A generator's muffler needs a pipe in and a pipe out. Make them the same piece if you can; that would be 40,000 a year.

**Inlet:** the engine's port is 22 mm across. From the gasket to the muffler's front wall is 58 mm. A flange, bored to suit your pipe, is welded on at the gasket end.

**Outlet:** from the muffler's rear wall to the outer face of the generator's case is 60 mm. The pipe must come close to that face but not stand out of it.

Both muffler walls are 1.2 mm sheet, also bored to suit, and a baffle stands 40 mm inside each. Gas and metal are hot, to about 350 °C at the muffler. When the set is shaken, 50 N acts across the inlet pipe, 98 mm from the gasket.

Both runs are nearly equal, so one straight length of 70 mm serves. The inlet pipe then stands 11 mm inside the muffler's wall. The outlet pipe stands about 9 mm inside and ends 1 mm inside the case's face. That is enough to weld round on the outside, and the baffle stays well clear.

Stock tube of 25.4 x 1.2 mm has a 23 mm bore, a little more than the port's 22, so no step stands in the gas.

The shaking load gives 50 × 98 = 4,900 N mm at the flange. The tube's section modulus is 527 mm³, so the stress is about 9 MPa, low even for hot mild steel.

S235 welds readily to the sheet and the flange. The tube is sawn square and deburred, with no bends and no end forming, and is painted with heat-resistant paint after welding.

The model, in FreeCAD:

```python
"""Exhaust pipe."""

import FreeCAD as App
import Part
from FreeCAD import Vector

PIPE_D = 25.4
PIPE_WALL = 1.2
PIPE_L = 70

outer = Part.makeCylinder(PIPE_D / 2, PIPE_L)
bore = Part.makeCylinder(PIPE_D / 2 - PIPE_WALL, PIPE_L)

result = outer.cut(bore)
Part.show(result)
```
